Two steel guide pins, 0.7 mm in diameter and 4.6 mm apart, pass through a fibre ferrule and must not slide out when a plug is drawn off them. Directly behind the ferrule each pin has a groove 0.35 mm long and 0.4 mm in diameter, and between the pins a rubber boot 3.2 wide and 1.2 high leaves the ferrule on the same centre line. The part is fitted by hand from above, into a housing seat 7.2 mm wide that reaches 1.6 mm below the centre line and is closed 2.1 mm above it; a wall behind it takes the plug's 12 N through it. Quantity: 200,000 a year.

The groove allows only a thin plate, so I blank the keeper from 0.3 mm hard 301 spring strip. It needs no bends. Flat on both faces, it passes the plug's 12 N straight to the wall.

It is a comb that drops over the pins from above. Two slots 0.5 mm wide take the grooves, and their mouths flare to 0.6 mm to find them. Each slot narrows to a throat of 0.38 mm, which a 0.4 mm neck must spring open by 0.02 mm. That click holds the keeper during assembly; afterwards the closed seat keeps it down.

A middle opening 3.3 mm wide straddles the boot. It leaves inner legs about 0.4 mm wide, and these do most of the springing. A web 0.8 mm high above the slots ties the legs together. The outline is 7 mm wide and 3.5 mm high, which fits the seat with 0.1 mm to spare on every side.

The model, in CadQuery:

```python
"""Pin keeper."""

import cadquery as cq

WALL = 0.8
GAP = 0.1
FLANGE_W = 7
FLANGE_H = 3
BOOT_W = 3.2
BOOT_H = 1.2
PIN_PITCH = 4.6
KEEPER_T, KEEPER_TOP, PIN_SLOT, PIN_THROAT = 0.3, 2, 0.5, 0.38

SLOT_SIDE = [(PIN_SLOT / 2 + GAP / 2, -FLANGE_H / 2), (PIN_THROAT / 2, -PIN_SLOT), (PIN_SLOT / 2, -PIN_SLOT / 2), (PIN_SLOT / 2, KEEPER_TOP - WALL)]
KEEPER_EDGE = [(BOOT_W / 2 + GAP / 2, BOOT_H / 2 + GAP), (BOOT_W / 2 + GAP / 2, -FLANGE_H / 2),
               *((PIN_PITCH / 2 + s * u, v) for s in (-1, 1) for u, v in SLOT_SIDE[::-s]),
               (FLANGE_W / 2, -FLANGE_H / 2), (FLANGE_W / 2, KEEPER_TOP)]
KEEPER_OUTLINE = KEEPER_EDGE + [(-u, v) for u, v in KEEPER_EDGE[::-1]]

keeper = cq.Workplane("XY").polyline(KEEPER_OUTLINE).close().extrude(KEEPER_T)

# outer corners
keeper = keeper.edges("|Z and (<X or >X)").fillet(0.3)

# closed ends of the pin slots
keeper = (
    keeper.edges("|Z")
    .filter(lambda e: abs(e.Center().y - (KEEPER_TOP - WALL)) < 1e-3)
    .fillet(0.2)
)

result = keeper
```
